Two upright pins guide each sprung rear wheel fork of a small indoor robot, and also seat its coil springs and limit the travel to 4 mm down and 6 mm up. Heights count from the fork's top face, at rest: the fork is 8 mm thick there with a 12 mm hole; the spring, 27 mm outside and 22 mm inside, needs its lower seat at 3 mm; a fixed housing with a 12 mm bush reaches from 26 to 56 mm, with a 19 mm recess 4 mm deep in its top. The tyre's grip puts up to 90 N sideways on a pair at the floor, 123 mm below the fork's top, and twelve pins are needed a year.

One turned piece can do all four jobs, which saves loose collars whose heights would add up. I take stainless 420, as the pin slides bare in its bush.

- **Fixing:** an 11.98 mm spigot enters the fork and ends 0.5 mm short of its far side, so that a washer and M6 screw pull the flange down tight.
- **Spring seat:** the flange is 30 mm across and 3 mm thick, with a 21.5 mm step that centres the spring.
- **Bump stop:** a 17 mm collar ends at 20 mm, and so meets the housing after 6 mm.
- **Rebound stop:** the pin ends level with the housing's top at 56 mm. An 18 mm washer on its end drops into the recess and lands after 4 mm.

The guide length is 11.96 mm in diameter. At the bush's lower end each pin carries 45 N × 149 mm = 6.7 N m, or 40 MPa.

The part in build123d (millimetres):

```python
"""Guide pin. z = 0 on the fork's top."""

from build123d import *

PITCH = {3: 0.5, 4: 0.7, 5: 0.8, 6: 1}  # ISO coarse
RUN = 0.04  # a journal is so much under its bush
SLIP = 0.02  # a spigot or bearing seat is so much under its bore
LEAD = 0.5  # lead-in chamfer
FORK_T = 8
FORK_Z = 123
GUIDE_D = 12
SPRING_PLATE_Z = 154
SPRING_PLATE_T = 3
HOUSING_H = 22
HOUSING_SPIGOT = 18
HOUSING_TAIL = 8
SEAT_D, SEAT_T = 30, 3
SPRING_D = 27
SPRING_WIRE = 2.5
BUMP = 6
HOUSING_Z = SPRING_PLATE_Z + SPRING_PLATE_T
Z = Vector(0, 0, 1)
CUT = Mode.SUBTRACT


def at(point, way=Z, x=None):
    """The place at a point whose z runs along way."""
    return Plane(origin=point, x_dir=x, z_dir=way).location


def rod(d, z0, z1, mode=Mode.ADD):
    with Locations((0, 0, (z0 + z1) / 2)):
        Cylinder(d / 2, abs(z1 - z0), mode=mode)


def tapped(d, depth):
    """A blind thread; its tap drill goes three pitches deeper."""
    rod(d, -depth, 0, CUT)
    rod(d - PITCH[d], -depth - 3 * PITCH[d], 0, CUT)


def rims(part, *heights):
    """The largest round edge at each height."""
    rounds = part.edges().filter_by(GeomType.CIRCLE)
    return [max((e for e in rounds if abs(e.arc_center.Z - z) < 1e-4), key=lambda e: e.radius) for z in heights]


tail, top = 0.5 - FORK_T, HOUSING_Z + HOUSING_H - FORK_Z
with BuildPart() as pin:
    rod(GUIDE_D - SLIP, tail, 0)
    rod(SEAT_D, 0, SEAT_T)
    rod(SPRING_D - 2 * SPRING_WIRE - 0.5, SEAT_T, 2 * SEAT_T)  # centres the spring
    rod(HOUSING_SPIGOT - 1, SEAT_T, HOUSING_Z - HOUSING_TAIL - BUMP - FORK_Z)  # bump stop
    rod(GUIDE_D - RUN, SEAT_T, top)
    chamfer(rims(pin, tail, top), LEAD)
    with Locations((0, 0, top), at((0, 0, tail), -Z)):
        tapped(6, 12)

result = pin.part
```
